This frame links two hinges of a robot finger, 36 mm apart, and drives the upper one; 600 are needed a year. From the lower hinge, Z runs to the tip and -Y is the bending side. The segment below has lugs 12.4 mm apart and a screw ending at Y -2.5, Z -6.2; hinge pins seat in 3 mm bores. Its 1.5 mm link pulls on a 2 mm pin at Y -4.6, Z 3.9, or a palm rod's link pulls with 140 N at Y -8.2, Z 5.6. The upper hinge needs two 4.5 mm bush seats. The drive is an 8 mm gearmotor with a 6 mm pilot, 6.3 mm behind a 2.5 mm screw that carries 148 N through a 3 x 8 x 3.5 thrust bearing. Its nut slides 8 mm on runners 1.95 mm thick. The motor must come out backward. Covers leave 15.2 mm of width and Y -8.8 to 8.1, or -10.3 below Z 8. An M1.6 screw on each side, at Y 2.8, Z 7, holds them to the frame. A 1.9 mm tube at X 3.6, Y 1.1 takes three wires up through the frame to the drive's board.

One deck carries the whole drive. It is 1.8 mm thick at Z 11.5 to 13.3, with the thrust bearing under it, the screw's bush in it and the motor's pilot in a cradle open at the back. Two M1.6 holes beside the cradle take a strap.

Two 1.2 mm cheeks run from the deck to the upper hinge. Their 2 mm slots guide the nut's runners, and broad prongs in front take its tilt. The drive loads each upper bush seat with about 75 N, or 14 MPa on 4.5 × 1.2 mm.

Below the deck hang the hinge ears, 1.75 mm thick, and a fork with both crank holes. A tie joins the fork to the ears, so the link's pull goes straight to the hinge. The fork is hollowed underneath to clear the screw below at full bend.

I mill it from 7075 for its thin ears and leaves, ream the pin seats and nickel plate it.

The model, in FreeCAD:

```python
"""Long finger frame."""

import math

import FreeCAD as App
import Part
from FreeCAD import Vector

LONG = 36
HALF = 8.5
FRONT = -11.5
BACK = 9
ROOM_X = 7.6
ROOM_FRONT = -8.8
ROOM_BACK = 8.1
ROOM_R = 2
EAR_X = (4.1, 5.85)
CHEEK_X = (6.2, 7.4)
FORK_X = (0.85, 2.5)
LUG_R = 3.2
EAR_BEVEL = 0.9
HINGE_SEAT = 3
HINGE_BUSH_D = 4.5
PIN_D = 2
LEAD_IN = 0.2
CRANK, BASE_CRANK = (-4.6, 3.9), (-8.2, 5.6)
FORK_HOLLOW = (-6.6, 3.8)  # under a fork, between its cranks: at full bend it clears the tip of the screw below
SHELL_SCREW = (2.8, 7)
HEAD_ROOM = 2.1
MODULE = 0.3
PINION_TEETH = 19
GEAR_TEETH = 23
GEAR_Z = 6
GEAR_W = 1.5
KEEPER_HEAD = (5, 0.5)
SMALL_THRUST = (3, 8, 3.5)
KEEPER_Z = GEAR_Z + KEEPER_HEAD[1]
THRUST_Z, DECK_T = KEEPER_Z + GEAR_W, 1.8
DECK = (THRUST_Z + SMALL_THRUST[2], THRUST_Z + SMALL_THRUST[2] + DECK_T)
SCREW_Y = -2.5
GUIDE_X = 4.6
GUIDE_Y = (-5.6, -3.6)
PRONG_X, PRONG_FRONT, PRONG_TOP, BAY_R, POCKET_R = 3.6, -8.2, 24.6, 3.1, 1.55
TIE_Y, TIE_Z, NECK_Y, RIB_Z, POST_Y, SIDE_R, SLOT_Y = (-LUG_R, -1.1), (2.1, 5.7), -6.8, 8.7, (0.3, 5.8), 1.3, -3.2
MOTOR_Y, DECK_Y = SCREW_Y + MODULE * (PINION_TEETH + GEAR_TEETH) / 2, (ROOM_FRONT + 0.1, ROOM_BACK - 0.1)
PILOT_D = 6
STRAP_SCREW = (5.6, DECK[0] + 0.15)
SEAT_MOUTH = (6.3, 0.8)
SHORT_BUSH = (SMALL_THRUST[0], 4, DECK_T - 0.1, 4.6, 0.3)  # bore, seat, its length, flange and its thickness
NUT_FOOT = -2.9
RUNNER_END = -6.5
WIRE_WAY = (3.6, 1.1)
WAY_D = 1.95
GUARD = (1.9, 1.5, 7.7)
WAY_DEPTH = GUARD[2] + 2
X, Y, Z = Vector(1, 0, 0), Vector(0, 1, 0), Vector(0, 0, 1)


def outline(points):
    """A polygon; a third number rounds that corner."""
    tips = [Vector(p[0], p[1], 0) for p in points]
    corners = []
    for i, (u, v, *radius) in enumerate(points):
        tip = tips[i]
        if radius and radius[0]:
            before = (tips[i - 1] - tip).normalize()
            after = (tips[(i + 1) % len(tips)] - tip).normalize()
            half = before.getAngle(after) / 2
            reach = radius[0] / math.tan(half)
            middle = tip + (before + after).normalize() * (radius[0] / math.sin(half) - radius[0])
            corners.append((tip + before * reach, middle, tip + after * reach))
        else:
            corners.append((tip, None, tip))
    edges = []
    for i, (start, middle, end) in enumerate(corners):
        edges.append(Part.LineSegment(corners[i - 1][2], start).toShape())
        if middle is not None:
            edges.append(Part.Arc(start, middle, end).toShape())
    return Part.Face(Part.Wire(edges))


def box(u, v, radius=0):
    return outline([(u[0], v[0], radius), (u[1], v[0], radius), (u[1], v[1], radius), (u[0], v[1], radius)])


def disc(at, radius):
    return Part.Face(Part.Wire(Part.Circle(Vector(at[0], at[1], 0), Z, radius).toShape()))


def slot(start, end, width):
    start, end = Vector(start[0], start[1], 0), Vector(end[0], end[1], 0)
    along = (end - start).normalize() * (width / 2)
    side = Vector(-along.y, along.x, 0)
    edges = [
        Part.LineSegment(start + side, end + side),
        Part.Arc(end + side, end + along, end - side),
        Part.LineSegment(end - side, start - side),
        Part.Arc(start - side, start - along, start + side),
    ]
    return Part.Face(Part.Wire([edge.toShape() for edge in edges]))


def both(half):
    return -half, half


def pair(span):
    """A span on the right and its mirror on the left."""
    return span, (-span[1], -span[0])


def extrude_x(sketch, span):
    """A side view (y, z), extruded over a span of x."""
    place = App.Placement(X * span[0], App.Rotation(Vector(1, 1, 1), 120))
    return sketch.transformed(place.toMatrix()).extrude(X * (span[1] - span[0]))


def extrude_y(sketch, span):
    """A front view (x, z), extruded over a span of y."""
    place = App.Placement(Y * span[0], App.Rotation(X, 90))
    return sketch.transformed(place.toMatrix()).extrude(Y * (span[1] - span[0]))


def extrude_z(sketch, span):
    """A plan (x, y), extruded over a span of z."""
    return sketch.translated(Z * span[0]).extrude(Z * (span[1] - span[0]))


def hole(at, along, d, depth, sink=0):
    """A hole from a point on a face; sink is the diameter of its countersink or lead-in."""
    tool = Part.makeCylinder(d / 2, depth, Vector(*at), along)
    if sink:
        tool = tool.fuse(Part.makeCone(sink / 2, d / 2, (sink - d) / 2, Vector(*at), along))
    return tool


def cross_hole(at, d):
    return extrude_x(disc(at, d / 2), both(2 * HALF))


def prongs():
    """The prongs are broad, since the link pulls beside the screw and tilts the nut against them."""
    span_z = (DECK[1], PRONG_TOP)
    bay = extrude_z(box(both(CHEEK_X[0]), (GUIDE_Y[1] - BAY_R, ROOM_BACK), BAY_R), span_z)
    return [extrude_z(box(span, (PRONG_FRONT, GUIDE_Y[0])), span_z).cut(bay) for span in pair((PRONG_X, CHEEK_X[0]))]


def hinge_seats():
    return [hole((side * EAR_X[1], 0, 0), X * -side, HINGE_SEAT, EAR_X[1], HINGE_SEAT + LEAD_IN) for side in (-1, 1)]


def ear_bevels():
    """They lead the wires in between the ears."""
    return extrude_y(outline([(side * (EAR_X[0] + out), EAR_BEVEL - LUG_R - out) for side, out in ((-1, 0), (-1, 1), (1, 1), (1, 0))]), both(BACK))


def motor_seat():
    """A reamed cradle with a wider mouth."""
    cradle = extrude_z(disc((0, MOTOR_Y), PILOT_D / 2), DECK)
    return cradle.fuse(extrude_z(slot((0, MOTOR_Y + SEAT_MOUTH[1]), (0, 2 * BACK), SEAT_MOUTH[0]), DECK))


def add_drive_bay(frame, length, floor=None):
    """The deck that seats gearmotor and screw, and two cheeks that end in the next hinge's lugs; with the prongs before them they guide the nut,
    whose runners pass through the deck. The gearmotor's seat is open behind. Below the deck, the frame may be solid down to a floor."""
    frame = frame.fuse(extrude_z(box(both(ROOM_X), (ROOM_FRONT, POST_Y[1])), (floor or DECK[0], DECK[1]))).removeSplitter()
    cheek = [(PRONG_FRONT, DECK[0]), (PRONG_FRONT, PRONG_TOP), (GUIDE_Y[1], PRONG_TOP), (GUIDE_Y[1], length - 4.3), (-LUG_R, length - 2), (-LUG_R, length + LUG_R, 3.1),
             (LUG_R, length + LUG_R, 3.1), (LUG_R, length - 2, 2), (DECK_Y[1], length - 7), (DECK_Y[1], DECK[1] + 3), (POST_Y[1], DECK[1] + 0.8, SIDE_R), (POST_Y[1], DECK[0])]
    for span in pair(CHEEK_X):
        frame = frame.fuse(extrude_x(outline(cheek), span)).removeSplitter()
    for prong in prongs():
        frame = frame.fuse(prong).removeSplitter()
    for span in pair((GUIDE_X, ROOM_X)):
        frame = frame.cut(extrude_x(slot((sum(GUIDE_Y) / 2, DECK[1] + RUNNER_END - NUT_FOOT - 0.2), (sum(GUIDE_Y) / 2, PRONG_TOP), GUIDE_Y[1] - GUIDE_Y[0]), span))
    frame = frame.cut(hole((0, SCREW_Y, DECK[1]), -Z, SHORT_BUSH[1], DECK_T, SHORT_BUSH[1] + LEAD_IN))
    frame = frame.cut(motor_seat())
    for x in both(STRAP_SCREW[0]):
        frame = frame.cut(hole((x, POST_Y[1], STRAP_SCREW[1]), -Y, 1.6, 4))
    frame = frame.cut(hole((*WIRE_WAY, DECK[1]), -Z, WAY_D, WAY_DEPTH))
    return frame.cut(cross_hole((0, length), HINGE_BUSH_D))


def bearing_way():
    """The thrust bearing slides in from behind, under the deck and up to the rib."""
    return box(both(EAR_X[0]), (THRUST_Z, DECK[0]), POCKET_R)


def trim_to_shell(frame):
    return frame.common(extrude_z(box(both(ROOM_X), DECK_Y, ROOM_R), both(2 * LONG)))


length = LONG

post = [(POST_Y[1], DECK[1]), (TIE_Y[1], DECK[1]), (TIE_Y[1], DECK[0]), (POST_Y[0], DECK[0], SIDE_R), (POST_Y[0], TIE_Z[1], SIDE_R)]
frame = extrude_x(outline([(-LUG_R, -LUG_R, 3.1), (LUG_R, -LUG_R, 3.1), (LUG_R, 1.5, 2), (POST_Y[1], 4.5), *post, (TIE_Y[0], TIE_Z[1])]), both(EAR_X[1]))
frame = frame.fuse(extrude_x(outline([(POST_Y[1], 5), *post, (TIE_Y[1], TIE_Z[1]), (TIE_Y[1], 5)]), both(ROOM_X))).removeSplitter()
frame = frame.cut(extrude_z(box(both(EAR_X[0]), (TIE_Y[1], 2 * BACK), POCKET_R), (0, DECK[1])))
frame = frame.cut(extrude_z(box(both(EAR_X[0]), both(BACK)), (-2 * LUG_R, TIE_Z[0])))
rib = outline([(ROOM_FRONT, RIB_Z), (NECK_Y, RIB_Z), (NECK_Y, DECK[0], SIDE_R), (GUIDE_Y[1], DECK[0]), (GUIDE_Y[1], DECK[1]), (ROOM_FRONT, DECK[1])])
frame = frame.fuse(extrude_x(rib, both(ROOM_X))).removeSplitter()
frame = add_drive_bay(frame, length)
frame = frame.cut(extrude_y(bearing_way(), (NECK_Y, BACK)))
frame = frame.cut(ear_bevels())
frame = trim_to_shell(frame).removeSplitter()
fork = outline([(TIE_Y[0], TIE_Z[0]), (TIE_Y[0], TIE_Z[1]), (NECK_Y, TIE_Z[1], SIDE_R), (NECK_Y, RIB_Z), (DECK_Y[0], RIB_Z), (DECK_Y[0], 7.7), (-10, 6.6, 1.5),
                (-10, FORK_HOLLOW[1], 1.5), (*FORK_HOLLOW, SIDE_R), (-5.7, TIE_Z[0], 1.5)])
frame = frame.fuse(extrude_x(fork, both(FORK_X[1]))).removeSplitter()
frame = frame.cut(extrude_z(slot((0, FRONT), (0, SLOT_Y), 2 * FORK_X[0]), (0, RIB_Z)))
for seat in hinge_seats():
    frame = frame.cut(seat)
for crank in (CRANK, BASE_CRANK):
    frame = frame.cut(cross_hole(crank, PIN_D))
for side in (-1, 1):
    frame = frame.cut(hole((side * ROOM_X, *SHELL_SCREW), X * -side, 1.6, ROOM_X, HEAD_ROOM))

result = frame.removeSplitter()
Part.show(result)
```
